Please design the rolling fulcrum for a treadmill's leaf spring. It runs on a fixed track below and supports the spring above, and must not creep out of step with its twin on the same rod.

Datum is the rod's shoulder, measuring outward. The journal is 9.5 mm in diameter and 49.5 mm long, with a 3 mm cross hole at 43.5 mm. The track has rack teeth, module 1.5, from -0.5 to 8 mm, and a smooth runway from 9 to 40.5 mm. The rack's pitch line is level with the runway. The steel spring spans 9.5 to 47.5 mm, its underside 34.5 mm above the runway.

The load from the spring reaches about 2,400 N at a hard landing. Travel is 200 mm. No grease, some dust. Two per machine: 4,000 a year.

The gap between runway and spring fixes the tread at 34.5 mm. That is exactly 23 teeth of module 1.5, so gear and tread roll at the same rate and neither has to skid on the track.

The top of the wheel does slide along the spring, without grease, so the material is acetal. Gear and wheel are one moulding. The 8 mm gear lies inboard of the spring, because its teeth stand 1.5 mm higher than the tread and would strike it.

The 30 mm tread has a rim of about 3 mm, backed by eight webs and a 3 mm disc, which keeps the moulding's walls thin under load. A 16 mm hub, 47 mm long, holds the journal. The tread is turned after moulding, and the 9.6 mm bore and 3 mm pin hole are drilled.

The model, in CadQuery:

```python
"""Cushion wheel. The tread rolls on the runway and slides under the leaf. Wheel and gear in one moulding.
z runs outward along the rod; z = 0 lies 28.5 mm out from the rod's shoulder."""

from math import acos, cos, pi, radians, sin, tan
import cadquery as cq

WALL, DRAFT = 3, 0.6  # mouldings
MODULE = 1.5
TEETH = 23
GEAR_X = -20
GEAR_W = 8
RIM_END = 10
HUB_END = 19
FULCRUM_D = MODULE * TEETH
WHEEL_BORE = 9.6
PIN_X = 15


def cone(d, height, flare, z, up=1):
    """A cone on the z axis that is d across at z and widens by flare degrees a side."""
    end_r = d / 2 + height * tan(radians(flare))
    return cq.Solid.makeCone(d / 2, end_r, height, cq.Vector(0, 0, z), cq.Vector(0, 0, up))


machined = True

pitch_r, base_r = FULCRUM_D / 2, FULCRUM_D / 2 * cos(radians(20))
root_r, tip_r = pitch_r - 2 * MODULE, pitch_r + MODULE


def involute(r):
    return tan(acos(min(base_r / r, 1))) - acos(min(base_r / r, 1))


def flank(r, side):
    turn = side * (pi / 2 / TEETH + involute(pitch_r) - involute(r))
    return r * cos(turn), r * sin(turn)


gear_plane = cq.Workplane("XY", origin=(0, 0, GEAR_X))
tooth = (
    gear_plane
    .moveTo(*flank(root_r, 1))
    .lineTo(*flank(base_r, 1))
    .threePointArc(flank(pitch_r, 1), flank(tip_r, 1))
    .lineTo(*flank(tip_r, -1))
    .threePointArc(flank(pitch_r, -1), flank(base_r, -1))
    .lineTo(*flank(root_r, -1))
    .close()
    .extrude(-GEAR_W)
)
wheel = gear_plane.circle(pitch_r - 1.25 * MODULE).extrude(-GEAR_W)
for i in range(TEETH):
    wheel = wheel.union(tooth.rotate((0, 0, 0), (0, 0, 1), i * 360 / TEETH))

if machined:
    wheel = wheel.union(gear_plane.circle(FULCRUM_D / 2).extrude(RIM_END - GEAR_X))
else:
    wheel = wheel.union(cone(FULCRUM_D + 1, RIM_END - GEAR_X, -DRAFT, GEAR_X))
wheel = wheel.cut(cone(28, RIM_END - GEAR_X, DRAFT, GEAR_X + WALL))

spokes = (
    cq.Workplane("XY", origin=(0, 0, GEAR_X + 1))
    .rect(30, 2.4)
    .extrude(RIM_END - GEAR_X - 2, taper=DRAFT)
)
for angle in (0, 45, 90, 135):
    wheel = wheel.union(spokes.rotate((0, 0, 0), (0, 0, 1), angle))

wheel = (
    wheel
    .cut(cone(25, GEAR_W, DRAFT, GEAR_X, up=-1))
    .union(cone(16, HUB_END - GEAR_X, -DRAFT, GEAR_X))
    .union(cone(16, GEAR_W, -DRAFT, GEAR_X, up=-1))
    .cut(cone(WHEEL_BORE - 1.2, HUB_END - GEAR_X + GEAR_W, DRAFT, GEAR_X - GEAR_W))
)
if machined:
    bore = (
        cq.Workplane("XY", origin=(0, 0, HUB_END))
        .circle(WHEEL_BORE / 2)
        .extrude(-(HUB_END - GEAR_X + GEAR_W))
    )
    pin_hole = cq.Workplane("YZ", origin=(-10, 0, PIN_X)).circle(3 / 2).extrude(20)
    wheel = wheel.cut(bore).cut(pin_hole)

result = wheel
```
